Both long sides of a wafer pre-aligner's case are open for assembly and service. This part closes them, one on each side, and comes off to reach the filter, the motor drivers and the belt. Positions are in mm, y from the front panel's face, z from the tool's deck.

- The opening is 308 long, between the base plate's top at z 10 and the lid's underside at z 162. Base and lid stand 1.5 out from the face on which the cover lies.
- The front panel's edge offers M3 threads at y 4, z 32 and 140.
- Bars along the bottom and top offer M3 threads at z 15 and 154.5, each at y 26.5, 111.5, 196.5 and 281.5.
- The body may reach 16.5 out from that face.
- The cover bears no load but must be earthed.
- It works in a clean enclosure at 15 to 40 °C. 600 a year.

Bars and panel edge support the cover along three sides, so a flat sheet is enough and needs no bends. It is laser-cut from 1.5 mm 5052-H32, which brings it flush with the base and the lid.

It measures 308 x 151.6 mm. That leaves 0.2 mm below the lid and above the base, so it goes in and out without catching on either.

The ten holes are plain, 3.4 mm for M3. Without countersinks neither face is the outer one, and the same part fits left and right. The tightest holes are the two at the panel, with 2.3 mm of metal to the front edge.

The edges are brushed and the sheet is anodised. Since anodising insulates, the screw seats are masked, and the screws earth the cover.

The part in build123d (millimetres):

```python
"""Side cover, lying flat: x is the brief's y, and y is the brief's z."""

from build123d import *

UP = (0, 0, 1)
RIGHT = (1, 0, 0)
FRONT = (0, -1, 0)
BACK = (0, 1, 0)
CUT = Mode.SUBTRACT
CASE_H = 165
DEPTH = 350
BASE_T = 10
FLANGE = 21
CASE_D = DEPTH - 2 * FLANGE
PANEL_T, TOP_T, COVER_T = 8, 3, 1.5
WALL_TOP = CASE_H - TOP_T
TIE_H = 15
TIE_Z = WALL_TOP - TIE_H / 2
SILL_H = 10
EDGE_SCREW_INSET = 22
COVER_GAP = 0.2
THREAD = {2.5: (0.45, 2.9, 5, 5.6), 3: (0.5, 3.4, 6.2, 6.72), 4: (0.7, 4.5, 8, 8.96)}


def row(count, pitch, middle=0):
    return [middle + (k - (count - 1) / 2) * pitch for k in range(count)]


def grid(us, vs):
    return [(u, v) for u in us for v in vs]


def at_z(points, z):
    return [(x, y, z) for x, y in points]


TOP_SCREW_YS, COVER_SCREW_YS, SILL_SCREW_YS = (row(n, pitch, CASE_D / 2) for n, pitch in ((4, 70), (4, 85), (3, 110)))
PANEL_EDGE_HOLES = grid([PANEL_T / 2], (BASE_T + EDGE_SCREW_INSET, WALL_TOP - EDGE_SCREW_INSET))
COVER_HOLES = PANEL_EDGE_HOLES + grid(COVER_SCREW_YS, (BASE_T + SILL_H / 2, TIE_Z))  # those along the bars


def facing(point, way):
    return Plane(point, x_dir=BACK if way[0] else RIGHT, z_dir=way)


def block(xs, ys, zs, mode=Mode.ADD, radius=0, along=UP):
    """A rectangle extruded between limits, its corners rounded as seen along an axis."""
    dx, dy, dz = (abs(high - low) for low, high in (xs, ys, zs))
    wide, high, deep = {UP: (dx, dy, dz), RIGHT: (dy, dz, dx), FRONT: (dx, dz, dy)}[along]
    with BuildSketch(facing([sum(limits) / 2 for limits in (xs, ys, zs)], along)) as outline:
        RectangleRounded(wide, high, radius) if radius else Rectangle(wide, high)
    extrude(outline.sketch, deep / 2, both=True, mode=mode)


def rods(points, way, d, length, mode=Mode.ADD):
    with Locations(*[facing(point, way) for point in points]):
        Cylinder(d / 2, length, align=(Align.CENTER, Align.CENTER, Align.MIN), mode=mode)


def drilled(points, way, d, deep):
    rods(points, way, d, deep, CUT)


def cleared(points, way, size, deep):
    drilled(points, way, THREAD[size][1], deep)


with BuildPart() as cover:
    block((0, CASE_D), (BASE_T + COVER_GAP, WALL_TOP - COVER_GAP), (0, COVER_T))
    cleared(at_z(COVER_HOLES, 0), UP, 3, COVER_T)

result = cover.part
```
